Motors travel and wait in stores with their sockets open. Something must keep dirt out of each socket until the robot's cable is plugged in.

The socket, measured along its axis from the end of its barrel:

- barrel 26 mm across, ending at 0;
- collar 25 mm across, from 0 to 2 mm;
- O-ring groove from 2 to 4 mm, with its ring in place, which stands out to about 24 mm across;
- M23 x 1 outside thread from 4 to 18 mm, where the socket ends; its contacts lie inside that length.

It goes on and comes off by hand, without tools or turning, and must not fall off in handling or harm the thread. Two are used per motor, 20,000 a year.

Pushing on by hand over a thread calls for something soft, so the cap is moulded in TPE. The bore widens all the way to its mouth, so the core draws straight out.

It grips by size alone. Just behind the flare the bore is 22.7 mm, 0.3 mm less than the thread; it narrows to 22.5 mm at the end of the socket, 0.5 mm less. The wall along it is about 2 mm. The mouth flares to 25.4 mm, so that the lip slips over the 25 mm collar and covers the O-ring groove as well. The flare also guides the cap on.

The cap is 22.8 mm long with a closed end 1.6 mm thick. With its lip half a millimetre from the barrel, more than 3 mm stays free beyond the end of the socket. The closed end is well rounded outside. The widest point is the lip, at 28.6 mm, which gives the fingers an edge to pull on.

The part in CadQuery (millimetres):

```python
"""Dust cap. Open at z = 0, which lies 0.5 beyond the end of the barrel; its flared lip lies over the socket's collar, and it grips the thread."""

import cadquery as cq

BARREL_D = 26
MOUTH_D = 23
DUST_CAP_L = 22.8
DUST_CAP_D = 27
DUST_CAP_WALL = 1.6
DUST_CAP_R = 7.2


def section(corners):
    """Half the section of a round body, through (diameter, z) or (diameter, z, corner radius)."""
    points = [(c[0] / 2, c[1]) for c in corners]
    sketch = cq.Sketch().polygon(points + points[:1])
    for d, z, r in [c for c in corners if len(c) == 3]:
        sketch = sketch.vertices(cq.selectors.NearestToPointSelector((d / 2, z, 0))).fillet(r).reset()
    return sketch


grip, lip, top = MOUTH_D - 0.3, BARREL_D - 0.6, DUST_CAP_L
profile = section([(lip, 0), (lip + 2 * DUST_CAP_WALL, 0), (DUST_CAP_D, 4, 8), (DUST_CAP_D - 0.6, top, DUST_CAP_R), (0, top), (0, top - DUST_CAP_WALL),
    (grip - 0.3, top - DUST_CAP_WALL, DUST_CAP_R - 3), (grip, 4), (lip - 0.2, 1.8)])
cap = cq.Workplane("XZ").placeSketch(profile).revolve(360, (0, 0, 0), (0, 1, 0))

result = cap
```
